- Front, roof and back of the cover over two servo motors on a laser cutter's carriage, which accelerates at 0.8 g.
- Datum: x right from the carriage's middle, y rearward from its front plate, z up from the deck on which the cover stands.
- The deck ends at y = 197. In front, a motor plate reaches y = -128.
- Motor tops: z 178 and 179.
- Flat side plates, 1.5 mm thick, close both sides; their outer faces are at x -99.5 and 100.5. The left one is open from its lower edge up to z 165, at y 100 to 170, where the cutting head's fibre, hoses and lead enter. These rise through the roof in a conduit, which arches forward to the head from at most 106 mm above the roof.
- Through the roof: a snap-in conduit guide, 71.5 x 41.5 mm with 18 mm corners, long side across, at x -56, y 127; a warning beacon with a 22 mm stem at x 22, y 164.
- In front: a vent grille with a 19.4 x 153.4 mm spigot at x 78, z 87.
- Cables enter from the rear at x -69.5 to 40.5, up to z 150. They stay in place when the cover is lifted to reach the motors.
- 80 a year; warm motors, metal dust.

This cover rides on the carriage and comes off for service, so it should be light and simple. One 1.5 mm DC01 sheet with two bends makes front, roof and back. It weighs about 1.3 kg, so at 0.8 g it adds only some 10 N to the pull on the cover's fixings.

The motors set the height. At 182 mm outside, the roof's underside is at z 180.5, 1.5 mm above the taller one. The length of 328.5 mm puts the back flush with the deck's rear edge and the front 2 mm clear of the motor plate. The sheet is 197 mm wide, so the two side plates bring it to 200 mm.

The cable opening in the back, 110 x 150 mm, runs out through the lower edge. The hood therefore lifts clear of these cables, and the 32 mm left above still ties the back together.

It does not come off with the cutting head's lines in place. The roof closes round their conduit, whose arch stops the hood after some 100 mm, and the taller motor needs 179 mm. So first lock off the main switch, shut off gas and water and let their pressure out. The fibre's plug sits inside the conduit: undo the conduit's two screws at the head, cut the ties that hold the lines in it and push it back along them until the plug is bare. Then unplug the lines at the head, and cap the fibre's plug and its receiver against dust. Take the plug off the height sensor's lead too, as it is too thick for the 9 mm hole through which the lead comes. Now take the conduit off and draw the lines down through the guide. The beacon's lead is undone as the hood rises.

The roof has a 72 x 42 mm hole for the guide and a 22.3 mm one for the beacon; the front has a 20 x 154 mm slot for the grille. All are laser-cut before bending. The side plates are welded on, then the whole is powder coated.

The part in FreeCAD (millimetres):

```python
"""Hood. Lies on its roof; its x runs to the rear, its y to the right, its z down.

The origin is the middle of the roof's outside: x 0.5, y 32.75, z 182 from the brief's datum.
"""

import FreeCAD as App
import Part
from FreeCAD import Vector

PANEL_T = 1.5
PANEL_HOLE = 22.3
CARRIAGE_W = 196
HOOD_W = 200
HOOD_Y = (-131.5, 197)
HOOD_H = 182
HOOD_VENT = (78, 87, 24, 158)
HOOD_D = HOOD_Y[1] - HOOD_Y[0]
HOOD_NOTCH = (-70, 40, 150)
BEACON_AT = (22, 164)
HEAD_AT = (30, -173)
INLET_X = -86
CONDUIT_R = 150
CONDUIT_BORE = (54, 26)


def about(size, middle=0):
    return middle - size / 2, middle + size / 2


def slab(xs, ys, zs):
    return Part.makeBox(xs[1] - xs[0], ys[1] - ys[0], zs[1] - zs[0], Vector(xs[0], ys[0], zs[0]))


def rounded(w, h, r, x, y, z0, z1):
    """A block about (x, y) with its upright edges rounded."""
    block = slab(about(w, x), about(h, y), (z0, z1))
    middle = (z0 + z1) / 2
    upright = [e for e in block.Edges if abs(e.CenterOfMass.z - middle) < 1e-6]
    return block.makeFillet(r, upright)


def keel(length, width, z0, z1, r):
    """A block whose two bottom edges along y are rounded."""
    block = slab(about(length), about(width), (z0, z1))
    bottom = [e for e in block.Edges
              if abs(e.CenterOfMass.z - z0) < 1e-6 and abs(e.CenterOfMass.y) < 1e-6]
    return block.makeFillet(r, bottom)


def trough(length, width, depth, t):
    """A sheet on z = 0 whose two ends along x are folded up, to outside sizes."""
    outer = keel(length, width, 0, depth, 2 * t)
    inner = keel(length - 2 * t, width + 2, t, depth + 1, t)
    return outer.cut(inner)


CONDUIT_AT = (HEAD_AT[0] + INLET_X, HEAD_AT[1] + 2 * CONDUIT_R)
HOOD_AT = (HOOD_W / 2 - PANEL_T - CARRIAGE_W / 2, sum(HOOD_Y) / 2)


def roof(x, y):
    return y - HOOD_AT[1], x - HOOD_AT[0]


part = trough(HOOD_D, HOOD_W - 2 * PANEL_T, HOOD_H, PANEL_T)
part = part.cut(rounded(CONDUIT_BORE[1] + 16, CONDUIT_BORE[0] + 18, 18, *roof(*CONDUIT_AT), -1, PANEL_T + 1))
part = part.cut(Part.makeCylinder(PANEL_HOLE / 2, PANEL_T + 2, Vector(*roof(*BEACON_AT), -1)))  # 22 hole
part = part.cut(slab(about(10, HOOD_D / 2), HOOD_NOTCH[:2], (HOOD_H - HOOD_NOTCH[2], HOOD_H + 1)))  # for the cables
x, z, wide, high = HOOD_VENT
part = part.cut(slab(about(10, -HOOD_D / 2), about(wide - 4, x - HOOD_AT[0]), about(high - 4, HOOD_H - z)))

result = part.removeSplitter()
Part.show(result)
```
